Rear end shield for a 4 kW servo motor, 3,000 a year. z runs rearward from its joint with the frame; angles from horizontal. Frame: ribs 138.6 across, spigot 131.8×3, dowel 4×5 at (65, 27). Four M6×200 bolts, circle 142 from 60°, enter threads starting at z=-174. A 25×52×15 bearing floats from z=9.6 under 470 N, with a 2.4 washer behind. Live board, 72 to 120 diameter, at z=9.6 to 13. Encoder: spigot 29.9, seat z=32, three M3 on 59 from 90°. Cover: z=43, spigot 87.9×3, four M4 on 142 from 30°. Cable elbow on top: 35×36 seat with gasket, 77.5 above axis, centred z=24.5; M3 at z=15 and 33, ±14; four 3 mm leads. M4 earth point inside. Sensor leads: 6.5 grommet hole, 5 wall, radius 38, 252°. O-ring cord 1.5. IP65, 100 °C.

One piece has to carry a bearing, close three sealed joints and bring the leads out. I choose a gravity die casting in A356: the bolts make the rib edges thick, and risers can feed these so that they stay sound. Outside draft is 0.7° and inside 2°; fits and joint faces are machined afterwards.

The bearing's bore is 52.02 mm, so the outer ring slides, and its seat at z = 27 leaves 2.4 mm for the washer. The boss round it is 64 mm across, which clears the live board's 72 mm bore by 4 mm all round. The side wall is about 7 mm.

Counterbores 28 mm deep put the bolt heads at z = 15, which leaves 11 mm of thread engaged. Both spigot recesses are 4.2 mm deep: 3 for the spigot and 1.2 to squeeze the cord. The encoder's well is 84 mm across. A hole of up to 19 mm under the elbow passes the four leads. The earth screw gets a seat spot-faced at 13 mm on a rib 10 mm wide, kept free of paint.

CAD program (CadQuery, mm):

```python
"""Rear shield. z = 0 is its joint with the frame, and Y is up.

Names that end in _X count from the motor's mounting face, 188 in front of that joint.
"""

import math
import cadquery as cq

BODY = 138.6  # across the flats at the frame joint; the draft narrows it toward the rear
RIB_W, RIB_R = 85, 4  # the four flat ribs and their rounded edges
ROUND_D, RECESS_R = 138, 1.5  # the round that shows in the corner recesses, and its blend into the ribs
SHIELD_X = 188
COVER_X = 231
DRAFT, CORE_DRAFT = 0.7, 2  # of the castings, outside and inside
POURED_STOCK = 1.2
CAST_R = 2
LEAD_IN = 0.5
TIE_PCD, TIE_ANGLE = 142, 60  # four M6 tie bolts, one in each rib
TIE_HOLE = 6.6
TIE_CBORE, TIE_CBORE_DEPTH = 10.5, 28
SPIGOT_D = 132
SPIGOT_L = 3
DOWEL_L = 10
DOWEL_HOLE = 4.2
DOWEL_SPOT = (65, 27)  # clocks the shield to the frame, one way only
CORD_ROOM = 1.2
SHIELD_ROOM_D = 125
REAR_BEARING = (25, 52, 15)  # 6205
REAR_FLOAT = 0.02  # its outer ring slides
REAR_BOSS_X, REAR_BOSS_D, REAR_SEAT_X = 196.5, 64, 215
REAR_WALL_X, WELL_OD = 225.5, 93
WELL_X, WELL_D, WELL_BORE = 220, 84, 30  # the encoder's chamber
COVER_SPIGOT_D = 88
COVER_SCREW_ANGLE = 30
SIDE_BOSS, SIDE_BOSS_D, SIDE_BOSS_X, SIDE_BOSS_R = (-40, 60), 15, 193, 3
PAD_X, PAD_L, PAD_W, PAD_R, PAD_BLEND, PAD_TOP, PAD_HOLE = 212.5, 35, 36, 6, 1.5, 77.5, 19
EARTH_R, EARTH_ANGLE, EARTH_RIB_W, EARTH_X = 54, -60, 10, 212
EARTH_SEAT_D = 13  # spot-faced, and masked from the paint
GROMMET_R, GROMMET_ANGLE, GROMMET_HOLE = 38, 252, 6.5  # the thermistor's plug and leads pass into the encoder's chamber
ENCODER_PCD = 59
ENCODER_SCREW_ANGLE = 90
ELBOW_SCREWS_X, ELBOW_SCREWS_W = (203, 221), 28
PITCH = {3: 0.5, 4: 0.7, 5: 0.8, 6: 1, 10: 1.5}
DRILL_POINT = 118
ELBOW_TAP = (3, 8.5)
COVER_TAP = (4, 11)
EARTH_TAP = (4, 9)
ENCODER_TAP = (3, 9.5)


def polar(radius, angle):
    return radius * math.cos(math.radians(angle)), radius * math.sin(math.radians(angle))


def circle_of(pcd, count, start=0):
    return [polar(pcd / 2, start + 360 * k / count) for k in range(count)]


def slope(length, angle):
    return length * math.tan(math.radians(angle))


TIE_SPOTS = circle_of(TIE_PCD, 4, TIE_ANGLE)
COVER_SPOTS = circle_of(TIE_PCD, 4, COVER_SCREW_ANGLE)
ENCODER_SPOTS = circle_of(ENCODER_PCD, 3, ENCODER_SCREW_ANGLE)
ELBOW_SPOTS = [(x, side * ELBOW_SCREWS_W / 2) for x in ELBOW_SCREWS_X for side in (-1, 1)]
RECESS_DEPTH = SPIGOT_L + CORD_ROOM


def turned(points, origin=(0, 0, 0)):
    """A turned form, from points (radius, z) or (radius, z, corner radius)."""
    outline = [point[:2] for point in points]
    section = cq.Sketch().polygon([*outline, outline[0]])
    for r, z, corner in (point for point in points if len(point) == 3):
        section = section.vertices(cq.selectors.NearestToPointSelector((r, z, 0))).fillet(corner).reset()
    return cq.Workplane("XZ", origin=origin).placeSketch(section).revolve(360, (0, 0, 0), (0, 1, 0))


def cored(points):
    """The same points, closed along the axis."""
    return [(0, points[0][1]), *points, (0, points[-1][1])]


def rounded(length, width, radius):
    return cq.Sketch().rect(length, width).vertices().fillet(radius).reset()


def drill_depth(size, depth):
    return depth + 2 * PITCH[size]


def drill_point(diameter):
    return slope(diameter / 2, 90 - DRILL_POINT / 2)


def tapped_hole(size, depth):
    """A chamfered hole down from z = 0: the thread, and under it the tap drill with its point."""
    r, core, floor = size / 2, (size - PITCH[size]) / 2, drill_depth(size, depth)
    mouth = [(0, 0), (r + 0.1 * size, 0), (r, -0.1 * size), (r, -depth)]
    under = [(core, -depth), (core, -floor), (0, -floor - drill_point(2 * core))]
    return turned(mouth + under)


DOWEL_DEPTH = DOWEL_L / 2


def dowel_hole():
    """Takes a dowel's free half."""
    r, floor = DOWEL_HOLE / 2, DOWEL_DEPTH + 1
    return turned([(0, 0), (r + LEAD_IN, 0), (r, -LEAD_IN), (r, -floor), (0, -floor - drill_point(DOWEL_HOLE))])


def body_outline(z):
    """The body's section: a round with four flat ribs."""
    flat, side, r = BODY / 2, RIB_W / 2, ROUND_D / 2
    blend_y = side + RECESS_R
    blend_x = math.sqrt((r + RECESS_R) ** 2 - blend_y**2)
    x, y = blend_x * r / (r + RECESS_R), blend_y * r / (r + RECESS_R)  # where the blend meets the round
    quarter = [(flat, side - RIB_R), (flat - RIB_R, side), (blend_x, side), (x, y),
               (y, x), (side, blend_x), (side, flat - RIB_R), (side - RIB_R, flat)]
    outline = cq.Workplane(origin=(0, 0, z)).moveTo(flat, RIB_R - side)
    for _ in range(4):
        a, b, c, d, e, f, g, h = quarter
        outline = (
            outline.lineTo(*a)
            .tangentArcPoint(b, relative=False)
            .lineTo(*c)
            .tangentArcPoint(d, relative=False)
            .tangentArcPoint(e, relative=False)
            .tangentArcPoint(f, relative=False)
            .lineTo(*g)
            .tangentArcPoint(h, relative=False)
        )
        quarter = [(-v, u) for u, v in quarter]
    return outline.close()


SHIELD_L = COVER_X - SHIELD_X
REAR_BOSS_Z, REAR_SEAT_Z, REAR_WALL_Z, WELL_Z, EARTH_Z = (x - SHIELD_X for x in (REAR_BOSS_X, REAR_SEAT_X, REAR_WALL_X, WELL_X, EARTH_X))
REAR_BORE_R = (REAR_BEARING[1] + REAR_FLOAT) / 2
SHIELD_RECESS = [(SPIGOT_D / 2 + LEAD_IN, 0), (SPIGOT_D / 2, LEAD_IN), (SPIGOT_D / 2, RECESS_DEPTH)]
SHIELD_BORE = [(REAR_BORE_R + 1, REAR_BOSS_Z), (REAR_BORE_R, REAR_BOSS_Z + 1), (REAR_BORE_R, REAR_SEAT_Z), (WELL_BORE / 2, REAR_SEAT_Z), (WELL_BORE / 2, WELL_Z)]
SHIELD_WELL = [(COVER_SPIGOT_D / 2 + LEAD_IN, SHIELD_L), (COVER_SPIGOT_D / 2, SHIELD_L - LEAD_IN), (COVER_SPIGOT_D / 2, SHIELD_L - RECESS_DEPTH),
               (WELL_D / 2, SHIELD_L - RECESS_DEPTH), (WELL_D / 2, WELL_Z), (WELL_BORE / 2 + LEAD_IN, WELL_Z), (WELL_BORE / 2, WELL_Z - LEAD_IN)]
GROMMET_SPOT, EARTH_SPOT = polar(GROMMET_R, GROMMET_ANGLE), polar(EARTH_R, EARTH_ANGLE)


def shield_room():
    """The cast hollow for end turns, leads and bearing."""
    stock, bore, neck = POURED_STOCK, REAR_BORE_R - POURED_STOCK, WELL_BORE / 2 - POURED_STOCK
    room = turned(cored([(SHIELD_ROOM_D / 2, -stock), (SHIELD_ROOM_D / 2 - slope(REAR_WALL_Z, CORE_DRAFT), REAR_WALL_Z, CAST_R), (WELL_OD / 2 + 0.6, REAR_WALL_Z, CAST_R), (WELL_OD / 2, REAR_SEAT_Z, CAST_R),
                         (REAR_BOSS_D / 2 + 0.8, REAR_SEAT_Z, CAST_R), (REAR_BOSS_D / 2, REAR_BOSS_Z), (bore, REAR_BOSS_Z), (bore - 0.7, REAR_SEAT_Z - stock, CAST_R),
                         (neck, REAR_SEAT_Z - stock), (neck - 0.5, WELL_Z + stock)]))
    rib = (  # a rib for the earth screw
        cq.Workplane(origin=(*EARTH_SPOT, EARTH_Z - stock))
        .transformed(rotate=(0, 0, EARTH_ANGLE))
        .placeSketch(rounded(SHIELD_ROOM_D / 2 - WELL_D / 2 + 2, EARTH_RIB_W, CAST_R))
        .extrude(REAR_WALL_Z - EARTH_Z + stock, taper=-CORE_DRAFT)
    )
    return room.cut(rib)


def shield_casting():
    """The rear shield as it leaves the die."""
    stock, length = POURED_STOCK, SHIELD_L + 2 * POURED_STOCK
    casting = body_outline(-stock).extrude(length, taper=DRAFT)
    boss, nose = SIDE_BOSS_D / 2, SIDE_BOSS_X - SHIELD_X
    casting = casting.union(
        turned(cored([(boss - slope(nose, DRAFT), nose, SIDE_BOSS_R), (boss - slope(length, DRAFT), SHIELD_L + stock)]), origin=(*SIDE_BOSS, 0))
    )
    pad_middle = (0, PAD_TOP + stock, PAD_X - SHIELD_X)
    pad = (
        cq.Workplane(cq.Plane(origin=pad_middle, xDir=(0, 0, 1), normal=(0, -1, 0)))
        .placeSketch(rounded(PAD_L, PAD_W, PAD_R))
        .extrude(PAD_TOP + stock - BODY / 2 + 2, taper=-CORE_DRAFT)
    )
    pad_foot = cq.selectors.BoxSelector((-PAD_W / 2 - 1, BODY / 2 - 1, 0), (PAD_W / 2 + 1, BODY / 2 + 1, SHIELD_L))
    casting = casting.union(pad).edges(pad_foot).fillet(PAD_BLEND)
    casting = casting.cut(shield_room())
    casting = casting.cut(turned(cored([(WELL_D / 2 - stock, SHIELD_L + stock), (WELL_D / 2 - stock - 0.5, WELL_Z + stock, CAST_R)])))
    # the way up for the power leads
    lead_way = cq.Solid.makeCone(PAD_HOLE / 2, PAD_HOLE / 2 - 0.7, PAD_TOP + stock - EARTH_R, cq.Vector(*pad_middle), cq.Vector(0, -1, 0))
    return casting.cut(cq.Workplane(obj=lead_way))


machined = cq.Workplane(origin=(0, PAD_TOP - 2 * BODY, 0)).box(2 * BODY, 2 * BODY, SHIELD_L, centered=(True, False, False))
shield = shield_casting().intersect(machined)
for bore in (SHIELD_RECESS, SHIELD_BORE, SHIELD_WELL):
    shield = shield.cut(turned(cored(bore)))
shield = (
    shield.copyWorkplane(cq.Workplane(origin=(0, 0, SHIELD_L)))
    .pushPoints(TIE_SPOTS)
    .cboreHole(TIE_HOLE, TIE_CBORE, TIE_CBORE_DEPTH)
)
for x, y in COVER_SPOTS:
    shield = shield.cut(tapped_hole(*COVER_TAP).translate((x, y, SHIELD_L)))
for x, y in ENCODER_SPOTS:
    shield = shield.cut(tapped_hole(*ENCODER_TAP).translate((x, y, WELL_Z)))
shield = shield.cut(cq.Workplane(origin=(*GROMMET_SPOT, WELL_Z)).circle(GROMMET_HOLE / 2).extrude(-10))
shield = shield.cut(cq.Workplane(origin=(*EARTH_SPOT, EARTH_Z)).circle(EARTH_SEAT_D / 2).extrude(-2 * POURED_STOCK))
shield = shield.cut(tapped_hole(*EARTH_TAP).rotate((0, 0, 0), (1, 0, 0), 180).translate((*EARTH_SPOT, EARTH_Z)))
shield = shield.cut(dowel_hole().rotate((0, 0, 0), (1, 0, 0), 180).translate((*DOWEL_SPOT, 0)))
for x, y in ELBOW_SPOTS:
    shield = shield.cut(tapped_hole(*ELBOW_TAP).rotate((0, 0, 0), (1, 0, 0), -90).translate((y, PAD_TOP, x - SHIELD_X)))

result = shield
```
